- Plugs the inspection hole over a pump motor's shaft. The fitter pulls it out by hand to see which way the shaft turns, then pushes it back.
- Datum: the flat top of the motor housing. The hole is 20 mm across and 3.5 mm deep.
- Behind the hole is a recess 23 mm across, from 3.5 to 5 mm below the datum. A bearing lies 6 mm below the datum.
- The shaft's end, 10 mm across, turns 6 mm below the datum at up to 3,600 rpm and must not be touched.
- Flat metal round the hole: at least 50 mm across.
- At most 15 mm may stand above the datum.
- Coolant splashes, oil mist, a warm motor. IP44.
- 12,000 a year.

A plug that seals, holds itself and comes out by hand wants to be elastic, and the splashes are oily. That leads to nitrile rubber, compression moulded in one piece.

The neck is 20.4 mm across, 0.4 mm over the hole, so it seals all round. Below the wall a bead swells to 21.4 mm and snaps into the recess. Its end tapers to 19.2 mm, which starts it in the hole. It stops 4.9 mm down, 1.1 mm above the bearing and the shaft's end.

The plug is hollow with a 2 mm wall, so the bead can fold inward as it passes the hole and, once the mould's core is drawn out, as it strips from the cavity. A 31 mm flange, 2 mm thick, covers the edge of the hole and gives fingernails a hold. The low dome brings the height to 4.5 mm.

The model, in build123d:

```python
"""Top cap. A rubber plug with a bead, over the shaft's end; z = 0 bears on the housing."""

from build123d import *

CROWN_H = 90
PLUG_D = 20
BEAD_ROOM_Z = 86.5
CAP_D, CAP_T, DOME_D, DOME_H, CAP_WALL = 31, 2, 21, 2.5, 2


def turned(points, round_at=(), radius=1):
    """A solid of revolution about z from (r, z) corners; those numbered in round_at are rounded."""
    with BuildPart() as part:
        with BuildSketch(Plane.XZ) as section:
            Polygon(*points, align=None)
            if round_at:
                fillet([section.vertices().sort_by_distance(points[k])[0] for k in round_at], radius)
        revolve()
    return part.part


r, grip = PLUG_D / 2 + 0.2, BEAD_ROOM_Z - CROWN_H
with BuildPart() as part:
    add(turned([(0, CAP_T + DOME_H), (0, CAP_T + DOME_H - CAP_T), (r - CAP_WALL - 0.2, CAP_T + DOME_H - CAP_T), (r - CAP_WALL, grip - 1.4),
                (r - 0.6, grip - 1.4), (r + 0.5, grip - 0.5), (r, grip), (r, 0), (CAP_D / 2, 0), (CAP_D / 2 - 0.5, CAP_T),
                (DOME_D / 2 + 0.5, CAP_T), (DOME_D / 2 - 0.5, CAP_T + DOME_H)], (9, 11), 1.5))

result = part.part
```
